Inside a robot's forearm, a flat steel cover closes a cable opening between the motor room and the moving wrist. The joint under that cover needs a seal.

- The opening is 50 mm across, in a flat painted aluminium wall. Its centre is the datum.
- The cover is 76 mm square with 8 mm corner radii, on the same centre.
- Four screws stand on a 56 mm square. Each passes through a steel sleeve, 8 mm across and 4 mm long, which sets the gap between wall and cover.
- The seal must keep out dust and splashes (IP54) without bowing the cover, and must take up an unmachined surface.
- It is fitted by hand and may be replaced when the cover comes off.
- Quantity: 150 a year.

An unmachined wall and a light cover call for a soft seal, so I choose closed-cell foam: it follows the surface at low pressure and its cells don't soak up water. The sheet is 6 mm thick. The sleeves stop the cover at 4 mm, which squeezes the foam by a third however hard the screws are turned.

The outline matches the cover, and the centre is cut out to the 50 mm opening. That leaves a band 13 mm wide at its narrowest. The four holes are 8 mm, so the foam closes round the sleeves and holds them while the cover goes on. Between each sleeve and the opening 10.6 mm of foam remains. The shape is flat, so it is laser-cut from sheet with no tool to make.

CAD program (CadQuery, mm):

```python
"""Throat gasket."""

import cadquery as cq

FOAM_T = 6
DISTANCE_D = 8
THROAT_HOLE_D = 50
THROAT_PLATE_W = 76
THROAT_SCREW_PITCH = 56


result = (
    cq.Workplane("XY")
    .rect(THROAT_PLATE_W, THROAT_PLATE_W)
    .extrude(FOAM_T)
    .edges("|Z")
    .fillet(8)
    .cut(cq.Workplane("XY").circle(THROAT_HOLE_D / 2).extrude(FOAM_T))
    .cut(
        cq.Workplane("XY")
        .rarray(THROAT_SCREW_PITCH, THROAT_SCREW_PITCH, 2, 2)
        .circle(DISTANCE_D / 2)
        .extrude(FOAM_T)
    )
)
```
